A 34 mm tube hoop over a robot's hood carries the supply cable, and each of its two feet needs a mounting piece against the side of the deck. Take the rear of two level M8 threads in the deck's side as datum; the front one is 80 mm ahead. The hoop's leg lies against the outside of the piece, leans back 10.5 degrees, and its axis passes 42 mm ahead of the datum and 20 mm below it. The deck's underside is 39 mm below the datum. For service the front screw comes out and the hoop folds back about the rear one, and must come to rest at 32 degrees. A snagged cable puts about 85 N m on each foot. 300 a year.

One plate can be both foot and hinge. I make it a 120 mm disc of 6 mm S235, cut by laser and welded along the tube. It is flat and the same from both faces, so one piece serves left and right.

Two 9 mm holes take the M8 screws. The cable's pull of 85 N m over 80 mm loads each with about 1.1 kN, which is little for an M8. They sit 42 mm behind and 38 mm ahead of the disc's centre, because the leaning tube passes between them off-centre, and a spanner still fits on each side.

For the folded position a third hole, tapped M8, lies 25 mm ahead of the rear screw and 67 mm below it. A screw there sticks out inward under the deck. As the hoop swings back 32 degrees it rises until it meets the deck's underside, so the hoop rests by itself and both hands are free for the hood.

The model, in CadQuery:

```python
"""Hoop flange. The origin is the disc's centre, 42 mm ahead of the rear M8 thread and 20 mm below it; x runs forward, z up."""

import cadquery as cq

HOOP_FLANGE_D, HOOP_FLANGE_T, HOOP_SCREWS = 120, 6, [(-42, 20), (38, 20)]
HOOP_STOP = (-17, -47)  # a screw that meets the deck's underside when the hoop is folded back by 32 degrees
CLEAR = {3: 3.4, 4: 4.5, 6: 6.6, 8: 9, 10: 11, 12: 13.5, 20: 20.5}

result = (
    cq.Workplane("XZ")
    .circle(HOOP_FLANGE_D / 2)
    .pushPoints(HOOP_SCREWS)
    .circle(CLEAR[8] / 2)
    .pushPoints([HOOP_STOP])
    .circle(8 / 2)
    .extrude(HOOP_FLANGE_T / 2, both=True)
)
```
